A live contact leaf has to hang from the earthed steel deck of a vacuum sensor head, insulated by more than 50 megohm, while contact buttons pass beneath it. Put the origin on the deck's underside above the working button's centre, with x along the leaf and y toward the carousel's axis: the leaf, 4.5 mm wide and 0.2 mm thick, is held by M2 × 5 screws at (13, 0) and (18, 0), the deck has M2 threads at (13, 6) and (18, 6) for screws 10 mm long, and the buttons' tops sweep past 8.7 mm below the deck. All four screws have 2 mm heads, 3.8 mm across, on 0.5 mm lock washers 4.4 mm across. The leaf pushes upward with about 1 N, the bake is 130 °C at 1e-7 mbar, and 200 a year are wanted.

Height is the size that matters, and it is squeezed from both sides. At 5.2 mm, the leaf's screws enter 5 − 0.5 − 0.2 = 4.3 mm, so their live tips stop 0.9 mm short of the earthed deck. Below, leaf, washer and head add 2.7 mm, which leaves 0.8 mm above the passing buttons. A thicker block would use up that gap; a thinner one would bring the tips nearer the deck.

PEEK insulates far beyond 50 megohm, stands the bake and takes an M2 thread directly, which alumina would not. A plain block, 11 × 12 mm with 1.5 mm corners, is quickly milled at 200 a year.

Two tapped holes hold the leaf and two 2.4 mm clearance holes take the deck's screws. The rows are 6 mm apart, so about 1.5 mm separates the live leaf from the earthed washers. Every hole centre is 3 mm from the nearest edges. All four holes run through.

CAD program (CadQuery, mm):

```python
"""Insulator. z = 0 is the lower face, which takes the leaf; the deck's underside is at z = 5.2."""

import cadquery as cq

CLEAR = {2: 2.4, 3: 3.4}
INSULATOR_AT, INSULATOR_SIZE = (15.5, 3), (11, 12, 5.2)
WIPER_SCREWS, INSULATOR_SCREWS = [(13, 0), (18, 0)], [(13, 6), (18, 6)]

block = (
    cq.Workplane("XY")
    .center(*INSULATOR_AT)
    .rect(*INSULATOR_SIZE[:2])
    .extrude(INSULATOR_SIZE[2])
    .edges("|Z")
    .fillet(1.5)
)
wiper_holes = (
    cq.Workplane("XY")
    .pushPoints(WIPER_SCREWS)
    .circle(2 / 2)
    .extrude(INSULATOR_SIZE[2])
)
insulator_holes = (
    cq.Workplane("XY")
    .pushPoints(INSULATOR_SCREWS)
    .circle(CLEAR[2] / 2)
    .extrude(INSULATOR_SIZE[2])
)

result = block.cut(wiper_holes).cut(insulator_holes)
```
